- Lower end of a spray head on a drone: carries the motor of a spinning disc and lets liquid through to it.
- Datum: the motor's mounting face and shaft axis; "behind" is toward the feed.
- Motor: 28 mm across, above the datum, with two M3 threads 10 mm to either side. The 5 mm shaft points down. It sheds about 50 W.
- Feed: a check valve with an M10 x 1 thread, 7 mm long, 25 mm behind the shaft.
- Sleeve above: 50.8 x 70.3 mm outside, corners 21.4 mm, wall 2.5 mm, lower edge 41.5 mm up; from there each side leans inward by 1.15 degrees. The shaft is 24.9 mm from its front. A 2.9 mm tapping screw enters each long side, 10 mm behind the shaft and 5 mm above that edge.
- Dished cap below: two M3 screws, 18 mm to either side and 10 mm behind. Its 17 mm spout surrounds the shaft.
- Shaft seal 5 x 10 x 4, lower end 12.5 mm below the datum.
- Up to 8 L/min of spray liquid; outside wet.
- 2,000 a year.

The motor's heat has one good way out: the liquid. I put the motor on a 3.5 mm floor and let the liquid run along under it, in the cap. At 2.2 L/min, 50 W warms the flow by only about 0.3 K. That calls for metal, and a cup with this many bosses calls for die casting in A380.

Liquid enters through a threaded boss behind the motor, 4 mm above the floor, so the valve has 7.5 mm of metal to hold it. Round the shaft a tube hangs from the floor and holds the seal at its end. It tapers from 13.6 mm outside at the floor, which leaves a ring about 2 mm wide in the spout; 8 L/min passes it at about 1.4 m/s.

A 10 mm lip stands up inside the sleeve. Two inner ribs take the sleeve's side screws and the cap's screws. Two 4 mm drains at floor level let out any water that reaches the motor's room. The outside narrows by 2.5 degrees to leave the die, with low fins at the corners.

CAD program (CadQuery, mm):

```python
"""Atomizer nose. Carries the motor on a floor that the liquid cools from below; two drains keep its room dry.

The motor's mounting face is at z = -293.5 and the shaft's axis at x = 0, y = -30; z points up, and the feed lies toward -y.
"""

from math import atan2, degrees, radians, tan
import cadquery as cq

SLEEVE_Z, NOSE_Z, FEED_CAP_Z = -252, -297, -303
SPINDLE_Y = -30
FEED_Y = -55
SKIN = 2.5
FEED_BOSS_D = 20
FEED_BOSS_H = 4
LIP_H = 10
DRAIN_D = 4
PITCHES = {3: 0.5, 4: 0.7, 5: 0.8, 6: 1, 8: 1.25, 10: 1, 12: 1.5, 24: 1.5}
UP, DOWN, LEFT, RIGHT = 0, 180, -90, 90  # turns about X that point a tool's axis up, down, to +y and to -y
RIM_X, RIM_Y0, RIM_Y1, RIM_R = 25.4, -75.4, -5.1, 21.4
SLEEVE_LEAN = degrees(atan2(RIM_X - 25, 20))
RIB_Y, RIB_X = -40, 15.5  # the ribs that take the nose's screws
SPINDLE_SCREWS, FEED_CAP_SCREWS = [(x, SPINDLE_Y) for x in (-10, 10)], [(x, RIB_Y) for x in (-18, 18)]
SPINDLE_Z, SEAL_Z, SEAL_D, SEAL_W = NOSE_Z + 3.5, FEED_CAP_Z - 3, 10, 4  # shaft seal 5 x 10 x 4
NOSE_LEAN = 2.5
SEAL_TUBE_D = 13.6


def box(u0, u1, v0, v1, radius=0):
    sketch = cq.Sketch().push([((u0 + u1) / 2, (v0 + v1) / 2)]).rect(abs(u1 - u0), abs(v1 - v0)).reset()
    return sketch.vertices().fillet(radius) if radius else sketch


def rim(by=0):
    """The nose's outline at the sleeve, with its edges moved inward."""
    return box(-RIM_X + by, RIM_X - by, RIM_Y0 + by, RIM_Y1 - by, RIM_R - by)


def lofted(start, first, end, last):
    return (
        cq.Workplane("XY", origin=(0, 0, start))
        .placeSketch(first, last.moved(cq.Location((0, 0, end - start))))
        .loft(ruled=True)
    )


def prism(by, start, end, draft):
    """The inset rim drawn along Z; it narrows toward its end."""
    return lofted(start, rim(by), end, rim(by + abs(end - start) * tan(radians(draft))))


def turned(points, place):
    """A body of revolution through corners (radius, height)."""
    body = cq.Workplane("XZ").polyline(points).close().revolve(360, (0, 0, 0), (0, 1, 0))
    return cq.Workplane(obj=body.val().moved(place))


def facing(at, turn):
    return cq.Location(at, (1, 0, 0), turn)


def rod(at, turn, d, length, draft=0):
    end = d / 2 - length * tan(radians(draft))
    return turned([(0, 0), (d / 2, 0), (end, length), (0, length)], facing(at, turn))


def bore(place, d, depth):
    """A hole with the drill's point."""
    return turned([(0, -0.5), (d / 2, -0.5), (d / 2, depth), (0, depth + 0.3 * d)], place)


def tapped(place, thread, length):
    """A tapped hole; threads stand at their major diameter."""
    d = thread - PITCHES[thread]
    depth = length + 2.5 * PITCHES[thread]
    return turned(
        [(0, -0.5), (thread / 2, -0.5), (thread / 2, length), (d / 2, length), (d / 2, depth), (0, depth + 0.3 * d)],
        place,
    )


nose = (
    prism(0, SLEEVE_Z, NOSE_Z, NOSE_LEAN)
    .union(prism(SKIN + 0.15, SLEEVE_Z, SLEEVE_Z + LIP_H, SLEEVE_LEAN))
    .cut(prism(SKIN + 1.7, SLEEVE_Z + LIP_H, SPINDLE_Z, 1.3))
)

for side in (-1, 1):
    nose = nose.union(
        lofted(
            SPINDLE_Z, box(side * (RIB_X - 1.2), side * 22, RIB_Y - 3.8, RIB_Y + 3.8),
            SLEEVE_Z + LIP_H, box(side * RIB_X, side * 22, RIB_Y - 2.6, RIB_Y + 2.6),
        )
    )

fin = lofted(
    SLEEVE_Z - 2, box(RIM_R - 3, RIM_R - 0.2, -2, 2),
    NOSE_Z, box(RIM_R - 3, RIM_R - 0.8, -1.1, 1.1),
).val()
fin_x, fin_y0, fin_y1 = RIM_X - RIM_R, RIM_Y0 + RIM_R, RIM_Y1 - RIM_R
for k, (x, y) in enumerate([(-fin_x, fin_y0), (fin_x, fin_y0), (fin_x, fin_y1), (-fin_x, fin_y1)]):
    for angle in (25, 65):
        nose = nose.union(cq.Workplane(obj=fin.moved(cq.Location((x, y, 0), (0, 0, 1), 90 * k + 180 + angle))))

nose = (
    nose
    .union(rod((0, FEED_Y, SPINDLE_Z), UP, FEED_BOSS_D, FEED_BOSS_H, 3))
    .union(rod((0, SPINDLE_Y, NOSE_Z), DOWN, SEAL_TUBE_D, NOSE_Z - SEAL_Z, 2))
    .cut(rod((0, SPINDLE_Y, SEAL_Z), UP, 7, SPINDLE_Z - SEAL_Z, 2.5))
    .cut(rod((0, SPINDLE_Y, SEAL_Z), UP, SEAL_D, SEAL_W))
    .cut(tapped(facing((0, FEED_Y, SPINDLE_Z + FEED_BOSS_H), DOWN), 10, 10))
)

for side in (1, -1):
    seat = cq.Location((side * RIM_X, RIB_Y, SLEEVE_Z), (0, 1, 0), side * (90 - SLEEVE_LEAN))
    nose = nose.cut(bore(seat * facing((-side * LIP_H / 2, 0, -SKIN), DOWN), 2.3, 8))
for x, y in FEED_CAP_SCREWS:
    nose = nose.cut(tapped(facing((x, y, NOSE_Z), UP), 3, 7))
for x, y in SPINDLE_SCREWS:
    nose = nose.cut(bore(facing((x, y, NOSE_Z), UP), 3.2, 4))
for y, turn in ((-6.8, RIGHT), (-73.7, LEFT)):
    nose = nose.cut(bore(facing((0, y, SPINDLE_Z + DRAIN_D / 2 + 0.1), turn), DRAIN_D, 5))

result = nose
```
